Each dart of a spring-driven toy gun has a soft rubber ball in front and a stiff shaft behind. Design the shaft, two per gun set.

Distances run along the axis from the point where the latch holds the dart.

1. Ball: 22 mm in diameter, centre 24 mm ahead. Its socket is 6.1 mm wide and ends 27 mm ahead. The ball must not fly off.
2. Barrel: 6.9 mm bore, muzzle 11 mm ahead.
3. Spring plunger: pushes forward with 10 N on a face 27 mm behind.
4. Latch: a hook 4 mm wide drops in from above until its tip is 2 mm from the axis. Its holding face leans 22°. The dart must draw the hook shut, which takes a lean of more than 19°.
5. Loading: pushed in from the muzzle by hand, the dart lifts the hook by itself.
6. The lighter, the better.

The shaft is 6.4 mm in diameter, so it slides in the barrel with 0.5 mm to spare, and 54 mm long from socket floor to plunger.

A neck of 3.8 mm gives the hook its place; at a radius of 1.9 mm it just passes under the tip. The shoulder behind it is undercut by 28°. The hook touches it with its two edges, 2 mm to either side, where the round shoulder leans only about 22° in the hook's own direction. That is still beyond the 19° needed, so the spring's push pulls the hook inward. The hook bears on one side only, about 2.5 mm off the axis, and so tips the dart's front up against the barrel. The push itself ends at the shoulder and never enters the neck, which only bends. The leaning face lifts the dart with 10 × tan 22° = 4 N; if the muzzle takes all of it, 11 mm ahead, the neck sees 4 × 11 / 5.4 = 8.1 MPa, which PA12 can hold while cocked.

The last 4 mm taper to a 2 mm end, which lifts the hook on the way in. The neck's front side slopes as well.

In front a barb grows from 5.4 to 7.2 mm over 4 mm and then steps back, so the rubber closes behind it. The undercut and the barb print directly in nylon powder, and the material is light.

The part in CadQuery (millimetres):

```python
"""Dart shaft. Its axis is z, with the tail toward +z; the latch holds it at z = -3, where the brief's distances start."""

import math
import cadquery as cq

DART_BALL_Y = -27
DART_D = 6.4
DART_NECK_D = 3.8
DART_TAIL = 24
DART_CATCH_Y = -3
DART_SOCKET = 3
UNDERCUT_ANGLE = 28

r, neck, tip, catch = DART_D / 2, DART_NECK_D / 2, DART_BALL_Y - DART_SOCKET, DART_CATCH_Y
undercut = (r - neck) * math.tan(math.radians(UNDERCUT_ANGLE))

shaft = (
    cq.Workplane("XZ")
    .polyline([
        (0, tip), (r - 0.5, tip), (r + 0.4, tip + 4), (r, tip + 4),  # barb for the rubber head
        (r, catch - 4.2), (neck, catch - 1.6), (neck, catch + undercut), (r, catch),
        (r, DART_TAIL - 4), (1, DART_TAIL), (0, DART_TAIL),
    ])
    .close()
    .revolve(360, (0, 0, 0), (0, 1, 0))
)

result = shaft
```
